The outer half of a small nylon robot wheel has to be held on its spindle and kept true. This piece closes the wheel's outer end.

With the wheel's outer face as zero and depths measured inward:
- The wheel has a recess 13.9 across and 1.5 deep, then a 12 mm bore with a 0.3 chamfer at its mouth, which clears a small radius under a flange.
- The aluminium hub inside the bore ends at depth 9.1. It is 12 across, with an M4 thread 8 deep in its end.
- An M4 x 12 socket screw, head 7 across and 4 high, is tightened to 1.5 N m.
- That clamping force must not pass through the nylon.
- The wheel carries 20 N and gets knocked against furniture, so nothing should stand more than 1.5 outside its face.
- 6,000 a year.

The screw pulls with 1.5 / (0.2 × 0.004) = 1,900 N, which nylon would slowly give way to. So the cap reaches the hub: 9.1 long in all, it seats there just as its flange meets the recess floor. I turn it from 6061-T6 bar, with a second chucking for the outer face.

The spigot is 12.06 across, a press fit that keeps the outer half true, with a 0.5 chamfer to lead it in. The 13.7 flange fills the recess and lies flush.

A counterbore 7.2 across and 3 deep sinks the screw's head, which stands 1 mm proud. Sinking it leaves 6.1 mm of metal below, and 5.9 mm of screw in the hub's thread. Under the head the pressure is about 1,900 / 24.6 = 77 MPa, well inside what the alloy bears.

CAD program (CadQuery, mm):

```python
"""Hub cap. Its show face lies on z = 0, the spigot points down."""

import cadquery as cq

WHEEL_W = 25.1
BORE, RECESS_D, RECESS_H = 12, 13.7, 1.5
HUB_L = 23
COLLAR_L = 8.5
HUB_EDGE = 0.3
HUB_LEAD = 0.5
HUB_PRESS = 0.06
SHOULDER_R = 0.2
CAP_L = WHEEL_W - RECESS_H - (HUB_L - COLLAR_L)
CAP_SINK_D, CAP_SINK_H = 7.2, 3
CAP_HOLE = 4.2  # passes the M4 screw

cap = (
    cq.Workplane("XY")
    .circle(RECESS_D / 2)
    .extrude(-RECESS_H)
    .faces(">Z")
    .edges()
    .chamfer(HUB_EDGE)
    .faces("<Z")
    .workplane()
    .circle((BORE + HUB_PRESS) / 2)
    .extrude(CAP_L - RECESS_H)
    .faces("<Z")
    .edges()
    .chamfer(HUB_LEAD)
    .edges("%CIRCLE")
    .edges(cq.selectors.RadiusNthSelector(1))
    .edges(">Z")
    .fillet(SHOULDER_R)
    .faces(">Z")
    .workplane(origin=(0, 0, 0))
    .cboreHole(CAP_HOLE, CAP_SINK_D, CAP_SINK_H)
)

result = cap
```
